The rear bearings of this motor spindle sit in a steel seat that has to creep backwards as the shaft warms. We need the guide it slides in.

The seat's sliding surface is ground to 54.97 mm and is 26 mm long. It moves about 0.2 mm with heat, and 1 mm at most the other way. If it sticks, the bearings are overloaded; if it rattles, the cutter chatters, so aim for about 0.01 mm of play on the diameter when cold.

The guide goes into a stainless 304 housing with a 60.00 mm bore, 25 mm long, open at both ends. Taking the housing's front face as datum, the motor winding ends 6 mm ahead of it. The motor leads pass through a 5.5 mm hole in that face, centred 34 mm from the axis. At the rear end of the bore, the seat's flange must be able to stop against the housing itself. Side load on the seat is about 120 N. Grease is put in once, at assembly, and two grooves round the seat's sliding surface, each 2 mm wide, hold it. One per spindle, 2,000 a year.

A steel seat that makes tiny movements for years could seize in stainless steel, so the guide is a bush of bronze CuSn12. The load is light: less the seat's two grooves, 120 N / (55 x 20.5 mm) = 0.11 MPa.

The outside is 60.02 mm, a 0.02 mm press fit. Pressing it in closes the bore by about 0.018 mm, so I make the bore 55.00 mm. It ends at 54.982 mm and leaves 0.012 mm of play. The bush is turned and honed, then ground outside on a mandrel so that both diameters run true.

A 62 mm collar, 1.5 mm thick, rests on the housing's front face. It sets the depth when the bush is pressed in, and keeps the seat from dragging it backwards. It leaves 4.5 mm to the winding and 0.25 mm to the edge of the lead hole. A shallow relief behind the collar lets the grinding wheel run out.

The rear end stops 0.5 mm inside the bore, so the seat's flange meets the housing and not the bronze.

The part in build123d (millimetres):

```python
"""Slide bush. z runs rearward from the front of the collar; the housing's front face is at z = 1.5."""

from collections import namedtuple
from build123d import *

Turned = namedtuple("Turned", "outside bore grooves recesses", defaults=((), ()))
PRESS = 0.02
GRIND_RELIEF = 2
EDGE = 0.3
LEAD_IN = 0.5
BUSH_BORE, BUSH_D, BUSH_L, BUSH_COLLAR, BUSH_COLLAR_L = 55, 60, 25, 62, 1.5
BUSH_END = BUSH_COLLAR_L + BUSH_L - 0.5
BUSH = Turned(
    outside=[(BUSH_COLLAR, 0, EDGE), (BUSH_COLLAR, BUSH_COLLAR_L), (BUSH_D + PRESS, BUSH_COLLAR_L), (BUSH_D + PRESS, BUSH_END, LEAD_IN)],
    bore=[(BUSH_BORE, 0, EDGE), (BUSH_BORE, BUSH_END, EDGE)],
    grooves=[(BUSH_D - 0.4, BUSH_COLLAR_L, GRIND_RELIEF)])


def half_section(shape):
    corners = shape.outside + shape.bore[::-1]
    with BuildSketch(Plane.XZ, mode=Mode.PRIVATE) as section:
        Polygon(*[(d / 2, z) for d, z, *_ in corners], align=None)
        for d, z, edge in [c for c in corners if any(c[2:])]:
            corner = section.vertices().sort_by_distance((d / 2, z, 0))[0]
            (chamfer if edge > 0 else fillet)(corner, abs(edge))
        for grooves, side in ((shape.grooves, Align.MIN), (shape.recesses, Align.MAX)):
            for d, z, width in grooves:
                with Locations((d / 2, z)):
                    Rectangle(d / 2, width, align=(side, Align.MIN), mode=Mode.SUBTRACT)
    return section.sketch


shape = BUSH

with BuildPart() as piece:
    revolve(half_section(shape), Axis.Z)

result = piece.part
```
